On the left flank of a robot's white column sits a slim silver trim piece with a blue status light in it.

Reference: the column's widest line, heights above the floor.

- The column is 117 mm from the centre plane at 720 mm height, 113 at 655, 106 at 560 and 101 at 455.
- The column's rear shell starts 1 mm behind the widest line. It must pull off straight backward while the trim stays on the front shell.
- The front shell has two slots, at 690 and 610 mm, 4.2 mm wide at the closed end and 4.6 at the mouth, open to the rear and 17 mm long. Screws can come through them from inside; their heads bear 108.5 and 102.5 mm from the centre plane.
- A light guide shows through the outer face. With its 12 × 64 mm circuit board it needs 7 mm of depth, centred 666 mm up.
- Stay within 140 mm of the centre plane. A hand may pull with 30 N.
- Indoors, silver finish, 300 a year.

The light sets the depth. The outer face stands 127 mm from the centre plane at 720 mm height, 10 mm proud of the column, and leans in 4.4° toward its lower tip. At the board's height about 9 mm remain, enough for guide and board.

The shape is a hollow wedge, about 68 mm wide at the top of its face and 18 mm at the foot. The wall is 2.4 mm in the face and close to that in the sides, except the rear one, which thins from 2.3 mm at the foot to 1.7 near the top; ABS still fills that. Outer edges are rounded 3.6 mm and inner ones 1.2 mm. The light's outline is cut through the face.

The rim follows the front shell's curve, 0.1 mm off it for adhesive. Behind the widest line it runs straight back, so that the rear shell can slide out from under it. The same 0.1 mm there would be less than painted mouldings of this size vary, and the rear shell might bind or scrape. So from 0.5 mm behind the widest line, in the middle of the shells' seam, the rim is cut back to 0.5 mm clear.

Two pegs enter the slots and fix the height to about 0.4 mm either way. Beside each stands a boss with a hole for a 3.5 mm tapping screw from inside, so no screw shows. Drawn 2.8 mm wide, that hole would be narrowed by its draft to 2.65 mm at the mouth and 2.5 at the bottom, so tight that the boss might split. I draw it 3 mm wide, which leaves 2.85 and 2.7.

Solid pegs would be 3.9 mm thick at the face, and the bosses' walls are 2.3 mm there, nearly as thick as the face itself; both would leave sink marks in the silver. So the pegs are crosses of 1.4 mm ribs, under 60% of the face's thickness. Each boss stands in a round pocket 0.7 mm deep in the face's inside, which leaves a groove round its root and makes its hole 0.7 mm deeper. The plastic at the root is then about 2.5 mm thick, close to the face's 2.4, where it would be 2.9 without the pocket.

I mould it in ABS, pulled outward. ABS takes the silver paint well, and the sloping sides give ample draft. The light's opening would have none if it were cut square to the leaning face, 4.4° off the pull along the pegs: its upper edge would be undercut by 0.18 mm. So it widens outward by 5.4° all round, which is at least 1° from the pull everywhere. That adds 0.23 mm at the face, where the gap round the light guide is 0.33 mm; at the wall's inside it stays 0.1.

The model, in FreeCAD:

```python
"""Left fin: the trim piece. x runs from the centre plane to the robot's left, y to the rear and z up from the floor; the column's widest line is at y = 36."""

import math
import FreeCAD as App
import Part
from FreeCAD import Vector

TRIM_WALL = 2.4
CORNER_R = 1.2  # inside a corner where two moulded walls meet; its outside has one wall more
BOND = 0.1  # gap for adhesive, under the rim and round the light guide
PART_Y = 36  # widest line of the body: the shells part here
BODY = [
    (5, 176, -150, 180, 1, 0), (110, 174, -142, 178, 1, 4), (180, 170, -133, 173, 1, 10), (225, 163, -121, 165, 1, 13),
    (260, 149, -104, 150, 0.9, 11), (296, 124, -87, 125, 0.55, 2), (335, 106, -84, 104, 0.15, 0), (385, 101, -83, 97, 0, 0),
    (455, 101, -83, 102, 0, 0), (560, 106, -83, 122, 0, 0), (655, 113, -82, 146, 0, 0), (705, 117, -81, 153, 0, 0),
    (745, 117, -81, 153, 0, 0), (810, 114, -78, 150, 0, 0)]
BOX_FRONT = [(0, 1), (0.28, 1), (0.56, 1), (0.71, 1), (0.745, 0.995), (0.765, 0.965), (0.855, 0.82), (0.935, 0.6), (0.992, 0.2), (1, 0)]
BOX_BACK = [(0, 1), (0.28, 1), (0.54, 0.99), (0.7, 0.965), (0.8, 0.91), (0.875, 0.82), (0.935, 0.69), (0.975, 0.48), (0.994, 0.16), (1, 0)]
OVAL_ANGLES = [0, 13, 26, 36, 44, 52, 61, 72, 85, 90]
FIN_X, FIN_Z, FIN_LEAN, FIN_DEPTH = 127, 720, 4.4, 40  # the fin's outer face passes through x, z and leans in toward its tip
FIN_FACE = [(-4, -8, 7), (64, 6, 7), (25, -258, 6), (7, -262, 6)]  # y, and height on that face, of its corners
FIN_ROOT = [(-34, 14, 12), (76, 46, 12), (46, -300, 12), (-16, -304, 12)]  # the same, FIN_DEPTH further in
LIGHT = [(50, -3, 3), (2, -13, 12), (4, -92, 3), (13, -92, 3), (11, -21, 4), (51, -12, 3)]
BOSS_D = 7
PILOT_D = 3  # under the screw's head; draft narrows it to 2.85 at the boss's mouth and 2.7 at its bottom
FIN_SCREWS = ((108.5, 690), (102.5, 610))
FIN_SCREW_Y = 21
PEG_W, PEG_RIB = 3.9, 1.4  # across a peg and its ribs, at the face's inside
SINK_POCKET = 0.7  # each boss stands so deep in the face's inside, against sink marks
SLIDE_GAP = 0.5  # between the rim and the back shell, which slides out from under it


def sin(a):
    return math.sin(math.radians(a))


def cos(a):
    return math.cos(math.radians(a))


def tan(a):
    return math.tan(math.radians(a))


def evened(rows, count):
    """Rows at even steps, on curves that pass through the given ones and never overshoot them."""
    steps = [math.hypot(b[0] - a[0], max(abs(v - u) for u, v in zip(a[1:], b[1:]))) for a, b in zip(rows, rows[1:])]
    rates = [[(v - u) / h for u, v in zip(a, b)] for a, b, h in zip(rows, rows[1:], steps)]
    slopes = [rates[0], *([2 * p * q / (p + q) if p * q > 0 else 0 for p, q in zip(a, b)] for a, b in zip(rates, rates[1:])), rates[-1]]
    out = []
    for i in range(count):
        s, k = i * sum(steps) / (count - 1), 0
        while k < len(steps) - 1 and s > steps[k]:
            s, k = s - steps[k], k + 1
        t, h = s / steps[k], steps[k]
        out.append([(1 + 2 * t) * (1 - t) ** 2 * a + t * (1 - t) ** 2 * h * p + t * t * (3 - 2 * t) * b + t * t * (t - 1) * h * q
                    for a, b, p, q in zip(rows[k], rows[k + 1], slopes[k], slopes[k + 1])])
    return out


def spline(poles):
    spans = len(poles) - 3
    curve = Part.BSplineCurve()
    curve.buildFromPolesMultsKnots(poles, [4] + [1] * (spans - 1) + [4], [float(k) for k in range(spans + 1)], False, 3)
    return curve.toShape()


def sunk(rings, depth):
    """Rings of poles (anticlockwise, rising in z) moved so far in along the surface's normal; the end rings stay flat."""
    out = []
    for i, ring in enumerate(rings):
        below, above, moved = rings[max(i - 1, 0)], rings[min(i + 1, len(rings) - 1)], []
        for j, p in enumerate(ring):
            along = (p - ring[j - 1]).normalize() + (ring[(j + 1) % len(ring)] - p).normalize()
            moved.append(p - along.cross(above[j] - below[j]).normalize() * depth)
        if i == 0 or i == len(rings) - 1:
            z = ring[0].z + (-1 if i == 0 else 1)
            moved = [Vector(p.x, p.y, z) for p in moved]
        out.append(moved)
    return out


def body_ring(z, half, front, back, boxy, hollow):
    def quarter(box, reach, dish):
        oval = [(sin(a) * (1.008 if 0 < a < 85 else 1), cos(a) * (1.008 if a < 85 else 1)) for a in OVAL_ANGLES]
        return [Vector(half * (o[0] + (b[0] - o[0]) * boxy), PART_Y + (reach - PART_Y) * (o[1] + (b[1] - o[1]) * boxy) + dish * max(0, 1 - (b[0] / 0.72) ** 2), z)
                for o, b in zip(oval, box)]

    right = quarter(BOX_FRONT, front, hollow) + quarter(BOX_BACK, back, 0)[-2::-1]
    ring = right + [Vector(-p.x, p.y, z) for p in right[-2:0:-1]]
    turn = len(OVAL_ANGLES) - 1
    return ring[-turn:] + ring[:-turn]


def body(z0, z1, depth, past):
    """Front half of the column between two heights, so far under the skin. It runs straight on past the parting by past."""
    rows = evened(BODY, 46)
    chosen = [(row[0], ring) for row, ring in zip(rows, sunk([body_ring(*row) for row in rows], depth)) if z0 - 25 < row[0] < z1 + 25]
    wires = []
    for k, (z, ring) in enumerate(chosen):
        if k in (0, len(chosen) - 1):
            ring = [Vector(p.x, p.y, z + depth * (0.3 if k else -0.3)) for p in ring]
        n = len(ring) // 2
        ends = [Vector(p.x, PART_Y + depth / 3, p.z) for p in (ring[0], ring[n])]
        back = Part.makePolygon([ends[1], ends[1] + Vector(0, past, 0), ends[0] + Vector(0, past, 0), ends[0]])
        wires.append(Part.Wire([spline([ends[0], *ring[1:n], ends[1]]), *back.Edges]))
    return Part.makeLoft(wires, True, False, False, 8)


def outline(corners, at, height):
    """A closed wire through corners (u, v) or (u, v, radius), at a height along the normal of the placement."""
    turns = []
    for before, corner, after in zip([corners[-1], *corners], corners, [*corners[1:], corners[0]]):
        p = Vector(corner[0], corner[1], height)
        a = (Vector(before[0], before[1], height) - p).normalize()
        b = (Vector(after[0], after[1], height) - p).normalize()
        r, half = corner[2] if len(corner) > 2 else 0, a.getAngle(b) / 2
        if r:
            turn = (p + a * (r / math.tan(half)), p + (a + b).normalize() * (r / math.sin(half) - r), p + b * (r / math.tan(half)))
        else:
            turn = (p,)
        turns.append([at.multVec(q) for q in turn])
    edges = []
    for turn, following in zip(turns, [*turns[1:], turns[0]]):
        if len(turn) == 3:
            edges.append(Part.Arc(*turn).toShape())
        if (following[0] - turn[-1]).Length > 1e-6:
            edges.append(Part.LineSegment(turn[-1], following[0]).toShape())
    return Part.Wire(edges)


def grown(corners, by):
    """The same corners with every side moved outward."""
    area = sum(a[0] * b[1] - b[0] * a[1] for a, b in zip(corners, [*corners[1:], corners[0]]))
    hand, out = math.copysign(1, area), []
    for before, corner, after in zip([corners[-1], *corners], corners, [*corners[1:], corners[0]]):
        p = Vector(corner[0], corner[1], 0)
        a = (p - Vector(before[0], before[1], 0)).normalize()
        b = (Vector(after[0], after[1], 0) - p).normalize()
        q = p + (a + b).cross(Vector(0, 0, hand)) * (by / (1 + a.dot(b)))
        convex = math.copysign(1, a.cross(b).z * hand)
        out.append((q.x, q.y, *(max(r + convex * by, 0.5) for r in corner[2:])))
    return out


def prism(corners, at, z0, z1, draft, true_at):
    """The outline from z0 to z1 along the placement's normal, widening that way by the draft from its size at true_at."""
    return Part.makeLoft([outline(grown(corners, (z - true_at) * tan(draft)), at, z) for z in (z0, z1)], True, True)


def cross(u, v):
    """The outline of a peg's two ribs, which cross at (u, v)."""
    w, t = PEG_W / 2, PEG_RIB / 2
    return [(u + a, v + b) for a, b in ((t, t), (t, w), (-t, w), (-t, t), (-w, t), (-w, -t), (-t, -t), (-t, -w), (t, -w), (t, -t), (w, -t), (w, t))]


def rod(d, start, end, d_end):
    return Part.makeCone(d / 2, d_end / 2, (end - start).Length, start, end - start)


def boss(tip, way, length, d=BOSS_D, bore=PILOT_D):
    """A drafted tube from its tip into the wall."""
    flare = 2 * length * tan(0.6)
    return rod(d, tip, tip + way * length, d + flare).cut(rod(bore, tip - way, tip + way * (length + 1), bore - flare))


YZ = App.Placement(Vector(0, 0, 0), App.Rotation(Vector(0, 1, 0), Vector(0, 0, 1), Vector(1, 0, 0), "XYZ"))
FIN = App.Placement(
    Vector(FIN_X, 0, FIN_Z),
    App.Rotation(Vector(0, 1, 0), Vector(sin(FIN_LEAN), 0, cos(FIN_LEAN)), Vector(cos(FIN_LEAN), 0, -sin(FIN_LEAN)), "XYZ"))


def fin_body(wall=0):
    root = outline(grown(FIN_ROOT, -wall * 1.25), FIN, -FIN_DEPTH - wall / 4)
    face = outline(grown(FIN_FACE, -wall * 0.5), FIN, -wall)
    fin = Part.makeLoft([root, face], True, True)
    to_fin = FIN.inverse()
    outer = max(fin.Faces, key=lambda f: to_fin.multVec(f.CenterOfMass).z)
    return fin.makeFillet(CORNER_R + TRIM_WALL - wall, outer.Edges)


def make_left_fin():
    # the column as the fin's rim sees it: past the parting it runs straight on, so that the back shell can come off
    flank = body(390, 790, -BOND, 90)
    pegs = [prism(cross(PART_Y - 2.1, z), YZ, x + 1, 130, 0.6, x + 13.7) for x, z in FIN_SCREWS]
    bosses = [boss(Vector(x, FIN_SCREW_Y, z), Vector(1, 0, 0), 25).cut(flank) for x, z in FIN_SCREWS]
    # a pocket leaves a groove round its boss's root, and makes the hole deeper
    inside = SINK_POCKET - TRIM_WALL
    skin = Part.makeBox(50, 150, 20 - inside, Vector(0, -150, inside)).transformed(FIN.toMatrix())
    pockets = [rod(10, Vector(x + 10, FIN_SCREW_Y, z), Vector(130, FIN_SCREW_Y, z), 9.6).cut(skin) for x, z in FIN_SCREWS]
    # behind the middle of the shells' seam the rim stands further off
    slide = body(390, 790, -SLIDE_GAP, 90).common(Part.makeBox(40, 80 - PART_Y - 0.5, 340, Vector(90, PART_Y + 0.5, 440)))
    # the light's opening widens outward, by 1 degree more than the face leans from the pull
    opening = prism(grown(LIGHT, BOND), FIN, -TRIM_WALL - 1, 2, FIN_LEAN + 1, -TRIM_WALL)
    room = fin_body(TRIM_WALL).fuse([flank, *pockets]).cut([*pegs, *bosses])
    return fin_body().cut(room).cut(slide).cut(opening)


result = make_left_fin()
Part.show(result)
```
